- Carries the terminal board above a reactor's core and passes the cables' pull into the core: 190 N, horizontal, to front or rear, up to 65 mm from the middle.
- Datum: the middle of the upper yoke's top face. The yoke is 50 mm deep (y) and flat to x = ±50.5 mm, then falls away on a radius of 27 mm.
- A steel band, 19 × 0.5 mm, runs along x over the bracket with 2 kN of tension. It must hold the bracket down.
- The band's buckle is 22 mm long, 21.4 mm wide and centred on x = 10 mm. It reaches 1.2 mm below the band.
- The board's underside is at z = 8 mm. It has four 2.6 mm holes at x = ±30, y = ±22.5 mm.
- The tensioning tool needs a free way along the band.
- Live parts, 240 V: an M5 terminal screw at x = 0, y = -24.5 mm ends at z = 4.2 mm when no lug is under it, and a taped lead, 18 mm wide, rises in front of the yoke at x = 0, from y = -31.6 mm outwards. An aramid sheet, 24 × 18 × 0.5 mm, lies on the bracket under the screw, centred on x = 0, y = -21.5 mm.
- 2,000 a year.

A band pulls down only where it bends, so the saddle is 96 mm long and ends just before the yoke's shoulders. The band falls away there at 14 and 17 degrees, and 2 kN presses the bracket down with 1.1 kN.

Friction on the yoke at 0.15 gives only 165 N, so two hooks, 14 mm wide, reach 5 mm down over its faces, with 0.8 mm of play on each side. A pull at 65 mm also twists the bracket with 12 N·m, which is to be tested.

For 2,000 a year I laser-cut and bend 1.5 mm steel. Four arms, 10 mm wide, rise at front and rear and turn inwards as 11 mm lips under the board. The middle stays open for the tensioner. The lips' 2.5 mm rivet holes are drilled after bending, so they line up with the board.

A window clears the buckle by 1.3 mm all round.

The live screw ends 2.7 mm above the bracket, where the front hook begins, so the aramid sheet must be in place before the board goes on. The hook stays 4.3 mm clear of the taped lead.

The part in OpenSCAD (millimetres):

```openscad
// Bracket. A saddle under the band, with four arms up to the board, two hooks down over the yoke and a window for the band's seal.

$fn = 96;

CORE_D = 50;
ARM_X = 30;
ARM_W = 10;
BRACKET_D = 58;
BRACKET_H = 8;
BRACKET_T = 1.5;
BRACKET_R = 0.8;
BRACKET_LIP = 11;
SADDLE_L = 96;  // ends near the core's shoulders, where the band falls steeply and presses with 1 kN
SADDLE_D = 22;
SADDLE_MID_D = 46;  // between the arms
HOOK_W = 14;  // over both faces of the yoke
HOOK_H = 5;
RIVET_Y = 22.5;
RIVET_HOLE = 2.5;
BAND_W = 19;
SEAL_X = 10;
SEAL_L = 22;
SEAL_T = 1.2;
SEAL_ROOM = 1.3;
SEAL_W = BAND_W + 2 * SEAL_T;
eps = 0.01;

module plate(l, d) {
    translate([-l / 2, -d / 2, 0])
        cube([l, d, BRACKET_T]);
}

module rounded_rectangle(w, h, r) {
    offset(r = r)
        square([w - 2 * r, h - 2 * r], center = true);
}

// A bent strip's closed section, w by h outside
module strip(w, h) {
    difference() {
        rounded_rectangle(w, h, BRACKET_R + BRACKET_T);
        rounded_rectangle(w - 2 * BRACKET_T, h - 2 * BRACKET_T, BRACKET_R);
    }
}

module arms() {
    rotate([90, 0, 90])
        linear_extrude(ARM_W, center = true)
            difference() {
                translate([0, BRACKET_H / 2])
                    strip(BRACKET_D, BRACKET_H);
                translate([0, BRACKET_H])
                    square([BRACKET_D - 2 * BRACKET_LIP, BRACKET_H], center = true);
            }
}

module hooks() {
    w = CORE_D + 2 * (BRACKET_R + BRACKET_T);
    h = HOOK_H + BRACKET_T;
    translate([0, 0, -HOOK_H])
        rotate([90, 0, 90])
            linear_extrude(HOOK_W, center = true)
                intersection() {
                    strip(w, 2 * h);
                    translate([-w / 2 - 1, 0])
                        square([w + 2, h + 1]);
                }
}

difference() {
    union() {
        plate(SADDLE_L, SADDLE_D);
        plate(2 * ARM_X, SADDLE_MID_D);
        for (x = [-ARM_X, ARM_X])
            translate([x, 0, 0])
                arms();
        hooks();
    }

    // Window for the seal
    translate([SEAL_X - SEAL_L / 2 - SEAL_ROOM, -SEAL_W / 2 - SEAL_ROOM, -eps])
        cube([SEAL_L + 2 * SEAL_ROOM, SEAL_W + 2 * SEAL_ROOM, BRACKET_T + 2 * eps]);

    // Rivet holes
    for (x = [-ARM_X, ARM_X], y = [-RIVET_Y, RIVET_Y])
        translate([x, y, BRACKET_H - BRACKET_T - eps])
            cylinder(d = RIVET_HOLE, h = BRACKET_T + 2 * eps);
}
```
